- Puts one of several colour filters, or nothing but darkness, into the beam before a photomultiplier.
- Filters: at least four, 12.5 mm across and 3 mm thick. Users fit them with tweezers from the front, through an 18 mm hatch, and a 13 mm (outside) × 1 mm O-ring holds each one in.
- Datum: the front face of the housing's back plate, and the motor's axis.
- Chamber: 70 mm across and 8 mm deep, with a middle recess 18 mm across that reaches 15 mm.
- Motor shaft: 5 mm, with two flats 3 mm apart from 3 to 14 mm, where it ends. Torque 60 N mm.
- Beam: 10 mm wide, 26 mm from the axis. The hatch is at the same radius, 120° away.
- Home sensor: flush with the back plate, 29 mm from the axis and 150° from the beam. It senses a 4 × 2 mm magnet 2 mm away.
- Stray light ruins the measurement.
- Quantity: 300 a year.

Six places at 60° suit a hatch 120° from the beam: whenever one place is in the beam, another faces the hatch. Five are filter seats, one more than asked, and the sixth is left solid as the shutter. There the disc reaches 3 mm past the beam at the rim.

Each seat is 12.6 mm across and 4 mm deep, which a 3 mm filter and its 1 mm ring fill exactly. The ring is 13 mm outside, so it grips the wall. Below is a ledge with an 11 mm hole, wider than the beam. Two notches beside each seat let tweezers reach the filter's edge.

The disc is 68 × 5 mm and runs 2 mm off the back plate, so a magnet flush in its rear face has the sensor's gap. In front 1 mm is left. With so little room the disc must run true, so disc, hub and 5.02 mm bore are turned together, and the seats are drilled afterwards. The hub, 14 mm across, takes an M3 set screw onto a flat of the shaft.

The material is 6061-T6, anodised black against reflections.

The part in OpenSCAD (millimetres):

```openscad
// Filter wheel. Five seats for 12.5 x 3 filters, delivered empty but for the O-rings that hold them; the sixth place is the shutter.

$fn = 96;
eps = 0.01;

wheel_d = 68;
wheel_t = 5;
wheel_z = 2;
hub_d = 14;
hub_h = 7;
shaft_d = 5;
shaft_flats = 3;
place_r = 26;
light_angle = 285;
index_r = 29;
index_angle = light_angle + 150;
set_screw_d = 3;
set_screw_x = shaft_flats / 2 + 5;
index_magnet_d = 4.1;
index_magnet_deep = 2;
filter_hole_d = 11;
filter_seat = 12.6;
filter_deep = 4;
notch_d = 3.5;
notch_r = 6.5;

top = wheel_z + wheel_t;

// A filter's light hole, seat and notches, down from z = 0
module filter_place() {
    translate([0, 0, -wheel_t - eps])
        cylinder(d = filter_hole_d, h = wheel_t + 2 * eps);
    translate([0, 0, -filter_deep]) {
        cylinder(d = filter_seat, h = filter_deep + eps);
        // for tweezers
        for (y = [-notch_r, notch_r])
            translate([0, y, 0])
                cylinder(d = notch_d, h = filter_deep + eps);
    }
}

difference() {
    union() {
        translate([0, 0, wheel_z])
            cylinder(d = wheel_d, h = wheel_t, $fn = 192);
        translate([0, 0, wheel_z])
            cylinder(d = hub_d, h = wheel_t + hub_h);
    }

    // shaft
    cylinder(d = shaft_d + 0.02, h = top + hub_h + eps);

    // filters
    for (i = [0:4])
        rotate([0, 0, light_angle + 60 * i])
            translate([place_r, 0, top])
                filter_place();

    // index magnet, from below
    rotate([0, 0, index_angle])
        translate([index_r, 0, wheel_z - eps])
            cylinder(d = index_magnet_d, h = index_magnet_deep + eps);

    // set screw
    translate([set_screw_x - 5, 0, top + hub_h / 2])
        rotate([0, 90, 0])
            cylinder(d = set_screw_d, h = 7);
}
```
